In an electric tow tractor a 190 kg battery rolls sideways into a bay between two upright steel walls, 224 mm apart and 628 mm wide. Its steel tray is 620 mm long and 210 mm wide, and stands 7.5 mm from the front wall and 6.5 mm from the rear one. Something on each wall must catch the tray when the tractor brakes or bumps, with up to 2 kN, near the height of its weight, about 400 mm over the floor. The front wall has large windows, and near that height it is whole only in a band from 360 to 415 mm over the floor. The tray may rub along it at each battery change. One design should serve both walls, 800 a year.

The tray needs a long, flat face to lean on and almost no free travel. A plain bar, laser-cut from 5 mm S235, does this and welds straight to the walls. Its thickness leaves 2.5 mm to the tray in front and 1.5 mm behind: enough to roll the battery in, too little for it to gather speed.

The bar is 30 mm high. Centred at 390 mm, it lies wholly on the front wall's solid band, with 15 mm left below and 10 mm above for the weld. At 560 mm it supports most of the tray's length and stops 34 mm short of each side of the bay. Spread over that face, 2,000 N is only 2,000 / (560 x 30) = 0.12 MPa, so mild steel will do. The corners are rounded by 4 mm. With no holes and no bends, the same piece fits either wall.

CAD program (CadQuery, mm):

```python
"""Battery guide. A rubbing bar at the height of the battery's weight, which takes it when the tractor brakes.

x runs along the bar and y through its thickness; z = 0 is its mid-height, 390 mm over the floor.
"""

import cadquery as cq

GUIDE_HALF = 280
GUIDE_H = 30
GUIDE_T = 5

result = (
    cq.Workplane("XZ")
    .rect(2 * GUIDE_HALF, GUIDE_H)
    .extrude(-GUIDE_T)
    .edges("|Y")
    .fillet(4)
)
```
